This is the bottom layer of a tabletop microscope display that visitors lean on and push. It must keep the stand from tipping.

Datum: the optical axis, x to the right, y to the back. A metal plate, 4 mm thick and 660 mm square, lies on your top face, centred at (0, −18). Above it the cast foot has four M6 threads, 16 mm deep and open downwards, at (±48, −105) and (±58, 150).

The eyepieces reach forward to y = −353, the moving stage reaches x = ±270, and the stand ends 499 mm above your top face. The whole display may take 900 × 900 mm of table and 600 mm of height.

It is wiped with water and 70% ethanol at 20 to 40 °C. We need 200 a year.

Weight and a wide base keep the stand upright, so this is a solid slab, 800 × 800 × 30 mm, centred under the plate. In PVC at 1.4 g/cm³ it weighs 27 kg. Tipping it by a push at the stand's top, 529 mm up, takes 27 × 9.81 × 400 / 529 = 200 N, even without the stand's own weight. The eyepieces end 65 mm inside the front edge and the stage 130 mm inside the sides, so leaning down on either cannot tip it.

PVC bears water and ethanol without paint. A router cuts the outline and the holes from sheet, with no tooling to pay for at 200 a year.

The four 6.6 mm holes pass M6 screws from below. Their 13 mm counterbores are 8 mm deep: a 6 mm head on a 1.6 mm washer takes 7.6 mm, so nothing touches the table. Under each washer 22 mm of PVC remains to clamp on.

CAD program (OpenSCAD, mm):

```openscad
// Plinth slab.

$fn = 96;

CLEAR = 6.6;  // M6 clearance hole
SLAB = 800;
SLAB_T = 30;
SLAB_R = 6;
PLINTH_Y = -18;
PLINTH_SCREWS = [for (p = [[48, -105], [58, 150]], s = [-1, 1]) [s * p[0], p[1]]];
PLINTH_BORE = 13;
BORE_DEPTH = 8;
eps = 0.01;

// A box with rounded upright edges, centred in x and y.
module block(x, y, z, r) {
    linear_extrude(z)
        offset(r)
            square([x - 2 * r, y - 2 * r], center = true);
}

// A through hole with its counterbore in the underside.
module counterbored(d, grip, head, depth) {
    translate([0, 0, -eps])
        cylinder(d = d, h = grip + 2 * eps);
    translate([0, 0, -eps])
        cylinder(d = head, h = depth + eps);
}

difference() {
    translate([0, PLINTH_Y, 0])
        block(SLAB, SLAB, SLAB_T, SLAB_R);
    for (p = PLINTH_SCREWS)
        translate(p)
            counterbored(CLEAR, SLAB_T, PLINTH_BORE, BORE_DEPTH);
}
```
